This cover closes the front pod of a small quadcopter and carries its hand-tilted camera. Measure from the craft's centre, outer face z = 0, front -y.

The tilt axis lies along x at y -101, z 6.8. The head is 6.3 in radius behind the axis. Its thrust collars end at x ±12.85 and its 5 mm trunnions at ±14.7. The frame above holds the upper half of each trunnion. A lug on the head, 1.6 thick, at x 4.5 to 10.5 and reaching radius 8.6, points rearward when the camera is level. It must stop here at 15° up, against a 5 N push on the lens front, 10.2 from the axis.

A spring finger stands on a foot 6 x 3.8, from y -91 to -87.2, and pushes on the head with up to 1.4 N all its life.

The pod is 50 wide from its end at y -107.2 to y -99.5, then narrows at 45° a side. Its edge is at z 1. The next cover starts at y -85.8. Screw bosses end at z 17, at (±20, -103.8), and take thread-forming screws 1.7 x 6 with heads 3.5 across. We need 40,000 a year.

Half seats let the head roll in from the front, under the finger, with its leads attached, and the frame then closes over it. Seats, stop and finger pocket all belong to one PC-ABS moulding, so the notch position depends on few parts.

The plate is 1 mm thick, with an opening 26 mm wide that leaves 0.7 mm behind the head. Cheeks 1.5 mm thick rise to the axis and carry half bores of 5.2 mm, 0.1 mm clear of the trunnions all round.

The stop is a rib 1.6 mm thick with its top sloped at 15°, so the lug lands flat. The 5 N push gives 51 N mm, or about 6.5 N on the rib. Nothing supports the plate below, so the rib bends between the seats: about 31 N mm on a section of 1.6 x 3.9 mm, plate included, gives 8 MPa, far below the 50 MPa or so at which PC-ABS yields. The rib runs from seat to seat, because the finger's steady push would otherwise twist the thin plate. Its rear root has a 0.3 mm radius.

A rim 1.2 mm high holds the finger's foot with 0.1 mm of play for glue. Two hollow posts reach the screw bosses and hide the heads.

CAD program (FreeCAD, mm):

```python
"""Camera cover. It carries the camera, with its leads attached, into the frame."""

import math
import FreeCAD as App
import Part
from FreeCAD import Vector

DRAFT = 0.6
TIGHT_R = 0.3
HEAD_D = 3.5
CLEAR_D = 2.2
HALF = 110
RECESS_END, NEST = 107.6, 0.4  # the inner face of the wall ahead of the pod; the play between them
POD_END = RECESS_END - NEST  # the front pod ends here
WALL_HALF = 25
NOTCH_HALF = 13
BASE = 1  # the plate's thickness, and the height of the pod's edge
POD_TIP, POD_SHOULDER = (4.5, 79), (WALL_HALF, 99.5)
FRONT_POST = (20, -103.8)
FRONT_POST_Z = 17
POST_D = 5.8
COVER_JOINT = -85.9
TILT_Y, TILT_Z = -101, 6.8
HEAD_R = 6.3
CHEEK_T = 1.5
CHEEK_BACK = -93
TRUNNION_D = 5
TRUNNION_END = 14.7
TILTS = (-15, 0, 30, 60, 90)
STOP_R = 8.6
STOP_HALF = 0.8
FINGER_W = 6
FINGER_FOOT = (-91, -87.2)


def tan(degrees):
    return math.tan(math.radians(degrees))


def about_y(half):
    """An outline that is symmetric about the y axis, from its right half."""
    return list(half) + [(-x, y) for x, y in half[::-1] if x]


def box(x0, x1, y0, y1, z0, z1):
    return Part.makeBox(x1 - x0, y1 - y0, z1 - z0, Vector(x0, y0, z0))


def prism(points, direction):
    """Extrudes an outline from its corners."""
    return Part.Face(Part.makePolygon(points + points[:1])).extrude(direction)


def drafted_box(x0, x1, y0, y1, root, tip):
    """A block that narrows by its draft from the level root to the level tip."""
    wires = []
    for z in (root, tip):
        d = (z - root) * tan(DRAFT)
        corners = [
            Vector(x0 + d, y0 + d, z),
            Vector(x1 - d, y0 + d, z),
            Vector(x1 - d, y1 - d, z),
            Vector(x0 + d, y1 - d, z),
        ]
        wires.append(Part.makePolygon(corners + corners[:1]))
    return Part.makeLoft(wires, True, True)


def boss(spot, d, root, tip):
    """A round boss, d across at the tip and wider at the root."""
    h = tip - root
    return Part.makeCone(d / 2 + h * tan(DRAFT), d / 2, h, Vector(*spot, root))


notch_back = TILT_Y + HEAD_R + 0.7
back = TILT_Y + STOP_R

pod = about_y([(WALL_HALF, -POD_END), (POD_SHOULDER[0], -POD_SHOULDER[1]), (POD_TIP[0], -POD_TIP[1])])
plate = prism([Vector(x, y, 0) for x, y in pod], Vector(0, 0, BASE))
plate = plate.cut(box(-HALF, HALF, COVER_JOINT - 0.1, 0, -1, BASE + 1))
plate = plate.cut(box(-NOTCH_HALF, NOTCH_HALF, -HALF, notch_back, -1, BASE + 1))

adds, cuts = [], []

# Screw posts
for spot in (FRONT_POST, (-FRONT_POST[0], FRONT_POST[1])):
    adds.append(boss(spot, POST_D, BASE, FRONT_POST_Z))
    cuts.append(boss(spot, HEAD_D + 0.4, 0, FRONT_POST_Z - 1))
    cuts.append(Part.makeCylinder(CLEAR_D / 2, 1, Vector(*spot, FRONT_POST_Z - 1)))

# Rim of the detent finger's pocket, joined to the rib
gap = 0.1
x = FINGER_W / 2 + gap
rim_end = FINGER_FOOT[1] + gap + 1
rim = box(-x - 1, x + 1, back, rim_end, BASE, BASE + 1.2)
corners = [e for e in rim.Edges if abs(e.CenterOfMass.y - rim_end) < 0.01 and abs(e.CenterOfMass.x) > x + 0.9]
rim = rim.makeFillet(0.5, corners)
adds.append(rim.cut(box(-x, x, FINGER_FOOT[0] - gap, FINGER_FOOT[1] + gap, BASE, BASE + 1.2)))

# Lower halves of the camera's seats. Its stop at 15 degrees up runs from seat to seat, as the rib that carries the detent finger's pocket
for x0 in (NOTCH_HALF, -NOTCH_HALF - CHEEK_T):
    adds.append(drafted_box(x0, x0 + CHEEK_T, -POD_END + 0.1, CHEEK_BACK, BASE, TILT_Z))
length = 2 * TRUNNION_END + 1
cuts.append(Part.makeCylinder(TRUNNION_D / 2 + 0.1, length, Vector(-length / 2, TILT_Y, TILT_Z), Vector(1, 0, 0)))


def stop(y):
    return TILT_Z + (y - TILT_Y) * tan(TILTS[0]) - STOP_HALF / math.cos(math.radians(TILTS[0]))


rib = [(notch_back, BASE), (back, BASE), (back, stop(back)), (notch_back, stop(notch_back))]
adds.append(prism([Vector(-NOTCH_HALF - 0.5, y, z) for y, z in rib], Vector(2 * NOTCH_HALF + 1, 0, 0)))

cover = plate.multiFuse(adds).removeSplitter()
for tool in cuts:
    cover = cover.cut(tool)
cover = cover.removeSplitter()

# The foot of the rib, on both sides of the pocket
foot = [e for e in cover.Edges if abs(e.CenterOfMass.y - back) < 0.01 and abs(e.CenterOfMass.z - BASE) < 0.01]
result = cover.makeFillet(TIGHT_R, foot)
Part.show(result)
```
